Each cover of a rooftop drone dock turns on this part, which runs along the cover's foot.

Datum: the hinge axis at mid-length; z along the axis, y up the shut cover, x toward the dock's body.
- Hinge bearings are centred at z = ±220 mm, with their inner faces at ±200.2. Their 12 mm shoulder screws end in M10 threads 16 mm long, which go into this part.
- The cover's wall offers a flat seat at x = -5, up to y = 57. Above y = 63 the wall's face stands at x = +1.
- Four 4.8 mm screws enter the cover at y = 37, z = 180, 90, -30 and -180.
- A drive arm lies flat on the plane x = +1. Its M5 bolts are at z = 35, y = 29 and 45.
- The body's side is 23.5 mm from the axis.

The drive loads the hinge with up to 760 N along x, at worst all at z = 35, and briefly with twice that. Outdoors, in rain. Yearly need: 8,000.

Everything here repeats along one axis, which suits an extrusion: a round knuckle with a plate rising from it. One profile in 6063 gives both, and sawing sets the length. Machining from bar would waste most of the metal, and a welded plate and tube would warp.

The plate is 6 mm thick, from x = -5 to +1. It fills the step in the cover's wall, so the arm lies flat on beam and wall together. It ends at y = 54, inside the seat.

The knuckle is 20 mm across. With 760 N at z = 35, the moment is 760 x 185 x 255 / 440 = 81 N m. The knuckle alone, with its 8.5 mm bore, then sees 107 MPa, against a yield of about 170. Under the brief double load the cover, screwed on along the beam, must share the bending; this is to be tested.

That bore is the tapping size for M10, so the ends need only threading, 20 mm deep. At 400 mm long, the beam has 0.2 mm of play at each bearing. Four 5.5 mm holes pass the cover's screws, and two M5 threads hold the arm. Anodising protects it from the weather.

The model, in FreeCAD:

```python
"""Hinge beam. An extrusion along the cover's foot; the hinge screws go into the ends of its bore. Origin on the hinge's axis, length along z."""

import math

import FreeCAD as App
import Part
from FreeCAD import Vector

SHEET = 2.5
BEAM_SEAT = -301
ARM_SEAT = -295
PIVOT_X = -296
PIVOT_Z = 88
BEAM_L = 400
BEAM_TOP = 142
KNUCKLE_R = 10
BEAM_BORE = 8.5
BEAM_SCREW_Y, BEAM_SCREW_Z = (-180, -90, 30, 180), 125
ARM_BOLT_Z = (117, 133)
DRIVE_Y = -35

RIGHT = Vector(1, 0, 0)


def on_beam(x, y, z):
    """A point of the cover in the beam's frame."""
    return Vector(x - PIVOT_X, z - PIVOT_Z, -y)


BEAM_SCREWS = [on_beam(ARM_SEAT, y, BEAM_SCREW_Z) for y in BEAM_SCREW_Y]
ARM_BOLTS = [on_beam(ARM_SEAT + SHEET, DRIVE_Y, z) for z in ARM_BOLT_Z]
BEAM_ENDS = [(Vector(0, 0, side * BEAM_L / 2), Vector(0, 0, side)) for side in (-1, 1)]


def drill(shape, places, d, reach=7):
    """Holes through the sheet or wall at each place."""
    return shape.cut([Part.makeCylinder(d / 2, 2 * reach, p - RIGHT * reach, RIGHT) for p in places])


def bore(shape, places, d, depth):
    """Blind holes from each place into the work."""
    return shape.cut([Part.makeCylinder(d / 2, depth, p, normal * -1) for p, normal in places])


def hinge_beam_section(z):
    x0, x1 = BEAM_SEAT - PIVOT_X, ARM_SEAT - PIVOT_X
    top = BEAM_TOP - PIVOT_Z
    left = Vector(x0, math.sqrt(KNUCKLE_R**2 - x0**2), z)
    right = Vector(x1, math.sqrt(KNUCKLE_R**2 - x1**2), z)
    knuckle = Part.Arc(left, Vector(0, -KNUCKLE_R, z), right).toShape()
    web = Part.makePolygon([right, Vector(x1, top, z), Vector(x0, top, z), left])
    return Part.Face(Part.Wire([knuckle] + web.Edges))


beam = hinge_beam_section(-BEAM_L / 2).extrude(Vector(0, 0, BEAM_L))
beam = beam.cut(Part.makeCylinder(BEAM_BORE / 2, BEAM_L, Vector(0, 0, -BEAM_L / 2)))
beam = bore(beam, BEAM_ENDS, 10, 20)
beam = drill(beam, BEAM_SCREWS, 5.5)
beam = drill(beam, ARM_BOLTS, 5, 10)

result = beam
Part.show(result)
```
